- Five of these hold a robot's payload deck above its body. The slot between is a laser scanner's view, so each post should hide as little as possible.
- Datum: the post's axis, on the body's upper plate. The deck floor lies 28 mm above.
- Plate: three M4 threads on a 32 mm circle. Deck floor: three countersunk M4 holes in line with them; screws come from above.
- Inside some posts: wiring with 19 mm grommets, or a stop button's body with a 20 mm nut.
- Worst case, 785 N on the deck's front rim: 2.1 kN of compression in the front post, 640 N of pull in each of the next two.
- Wiped with household cleaners.
- 7,500 a year, all alike.

What has to pass inside and the screw circle settle the section. A 24 mm bore clears the 20 mm nut by 2 mm all round. With 4.5 mm holes on the 32 mm circle, an outside diameter of 40 leaves 1.75 mm of metal both inside and outside each hole. Below 36.5 mm outside, the holes would break out.

Strength is no issue. The ring has about 750 mm² left after drilling, so 2.1 kN is under 3 MPa. The 640 N of pull goes through three long screws, about 213 N each, and doesn't load the post at all.

I part it from thick-walled aluminium tube, face it to 28 mm and chamfer the edges 0.5. Facing matters because all five lengths together set how flat the deck sits. The holes are drilled through in a jig. Powder coating covers the outside only; the ends are masked to keep the length true.

The model, in build123d:

```python
"""Post."""

import math
from build123d import *

ON = (Align.CENTER, Align.CENTER, Align.MIN)
CLEAR = {3: 3.4, 4: 4.5, 5: 5.5, 6: 6.6}


def polar(r, angle):
    return (r * math.sin(math.radians(angle)), -r * math.cos(math.radians(angle)))


SHELL_TOP = 263
SHOULDER_T = 3
DECK_TOP = 315
DECK_T = 3
RING_H = 21
FLOOR_T = 3
RING_Z = DECK_TOP - DECK_T - RING_H
FLOOR_Z = RING_Z - FLOOR_T
POST_D, POST_BORE, POST_PCD = 40, 24, 32
POST_HOLES = [polar(POST_PCD / 2, a) for a in (90, 210, 330)]
UPPER_TOP = SHELL_TOP - SHOULDER_T
POST_H = FLOOR_Z - UPPER_TOP


def dots(points, d):
    with BuildSketch() as s:
        with Locations(*points):
            Circle(d / 2)
    return s.sketch


with BuildPart() as p:
    Cylinder(POST_D / 2, POST_H, align=ON)
    Hole(POST_BORE / 2)
    chamfer(p.edges().filter_by(GeomType.CIRCLE), 0.5)
    extrude(dots(POST_HOLES, CLEAR[4]), amount=POST_H, mode=Mode.SUBTRACT)

result = p.part
```
